A TV cabinet has two of these upright walls between its cupboard and the open bays: 3,000 a year. Ideally one piece serves either side.

Take y back from the front rails' face and z up from the floor. A stile ends at y = 45 and the back starts at y = 374. The top is at z = 456. An upper rear rail, 45 mm deep and 22 high, crosses at the rear under the top.

Neighbours' 6 mm dowel holes, taking 10 mm:
- stile: z = 57, 217, 377
- top: y = 100, 292
- both rear rails: y = 351.5

Screws enter from the 12 mm floor (4 x 40, y = 120 and 260) and the 4 mm back (3 x 20, z = 140 and 290). A 5 mm shelf pin sits at y = 337, z = 207; its shelf fills z = 209.5 to 224.5. Mains plugs 50 mm across must pass through above and below the shelf. The top may load the wall with 490 N. Keep it under 20 mm thick.

Everything is made symmetrical about the mid-thickness, so one piece serves both sides. The shelf pin's bore and the cable holes go right through, and all edge holes lie on the centre line.

MDF 15 mm thick leaves 4.5 mm each side of a 6 mm dowel. The 490 N load is trivial: about 0.1 MPa on the upper edge. The panel is 329 x 456 mm, routed and then bored in its edges.

The rear rail needs a notch 22 mm high, cut with 0.5 mm of play in front of the rail. A cutter would leave a round corner where the rail is square, so a 10 mm bore relieves it.

Two 60 mm holes at y = 304, z = 108.5 and 325.5 pass the plugs, one below and one above the shelf. They leave 40 mm to the rear edge, well beyond the back's screws.

Dowel holes are 21 mm deep, which puts 20 mm of each 30 mm dowel in this edge. Pilots of 2.8 and 2 mm help to stop the screws splitting it.

CAD program (FreeCAD, mm):

```python
"""Partition."""

import FreeCAD as App
import Part
from FreeCAD import Vector

DEPTH = 406
HEIGHT = 660
LEG_H = 152
TOP_T, OVERHANG = 22, 25
PROUD = 3
PANEL_T = 15  # shelves; the same board for ends and partitions
FLOOR_T, BACK_T = 12, 4
LOWER_H, UPPER_H = 30, 22
RAIL_W = 45  # front to back
PLAY = 0.5  # beside the floor, the rail in its notch and the hinge leaves
FRONT_Y = -PROUD - OVERHANG
BACK_Y = FRONT_Y + DEPTH - BACK_T
REAR_RAIL_Y = BACK_Y - RAIL_W / 2
FLOOR_Z, TOP_Z = LEG_H + LOWER_H, HEIGHT - TOP_T
PANEL_H = TOP_Z - FLOOR_Z
OPENING_H = PANEL_H - UPPER_H
SHELF_PIN_D = 5
REAR_PIN_Y = BACK_Y - 37
SHELF_PIN_Z = (OPENING_H - PANEL_T - SHELF_PIN_D) / 2
NOTCH_Y, RELIEF_D = BACK_Y - RAIL_W - PLAY, 10  # a bore clears the rail's corner in the partition's notch
CABLE_D = 60
CABLE_Y, CABLE_ZS = BACK_Y - 70, (OPENING_H / 4, 3 * OPENING_H / 4)  # from each open compartment into the cupboard
DOWEL_L, PANEL_DOWEL = 30, 6
IN_FACE = {PANEL_DOWEL: 10}  # the rest goes into an end or edge
EDGE_DOWEL_YS = (100, 292)
EDGE_DOWEL_ZS = [OPENING_H / 2 + k * 160 for k in (-1, 0, 1)]
CASE_SCREW = (4, 40)
BACK_SCREW = (3, 20)
PILOT = {4: 2.8, 3: 2}
FLOOR_SCREW_YS = (120, 260)
BACK_SCREW_ZS = (140, 290)  # above the floor

DOWEL_DEPTH = DOWEL_L - IN_FACE[PANEL_DOWEL] + 1


def pilot(screw, through):
    """Diameter and depth of a screw's pilot hole."""
    return PILOT[screw[0]], screw[1] - through + 0.5


def bore(start, direction, diameter, depth):
    """Cylinder to cut, from its start into the board."""
    return Part.makeCylinder(diameter / 2, depth, start, direction)


side = Vector(1, 0, 0)
front = Vector(0, 1, 0)
back = Vector(0, -1, 0)
top = Vector(0, 0, -1)
bottom = Vector(0, 0, 1)

outline = [
    (RAIL_W, 0),
    (BACK_Y, 0),
    (BACK_Y, OPENING_H),
    (NOTCH_Y, OPENING_H),
    (NOTCH_Y, PANEL_H),
    (RAIL_W, PANEL_H),
]
points = [Vector(-PANEL_T / 2, y, z) for y, z in outline]
partition = Part.Face(Part.makePolygon(points + points[:1])).extrude(Vector(PANEL_T, 0, 0))

# through the board
through = [(NOTCH_Y, OPENING_H, RELIEF_D), (REAR_PIN_Y, SHELF_PIN_Z, SHELF_PIN_D)]
through += [(CABLE_Y, z, CABLE_D) for z in CABLE_ZS]
holes = [bore(Vector(-PANEL_T / 2, y, z), side, d, PANEL_T) for y, z, d in through]

# dowels to the front and the top, and pilots for the back
holes += [bore(Vector(0, RAIL_W, z), front, PANEL_DOWEL, DOWEL_DEPTH) for z in EDGE_DOWEL_ZS]
holes += [bore(Vector(0, y, PANEL_H), top, PANEL_DOWEL, DOWEL_DEPTH) for y in EDGE_DOWEL_YS]
holes += [bore(Vector(0, BACK_Y, z), back, *pilot(BACK_SCREW, BACK_T)) for z in BACK_SCREW_ZS]

# dowels to the lower and upper rear rails, and pilots for the floor
holes.append(bore(Vector(0, REAR_RAIL_Y, 0), bottom, PANEL_DOWEL, DOWEL_DEPTH))
holes.append(bore(Vector(0, REAR_RAIL_Y, OPENING_H), top, PANEL_DOWEL, DOWEL_DEPTH))
holes += [bore(Vector(0, y, 0), bottom, *pilot(CASE_SCREW, FLOOR_T)) for y in FLOOR_SCREW_YS]

result = partition.cut(holes).removeSplitter()
Part.show(result)
```
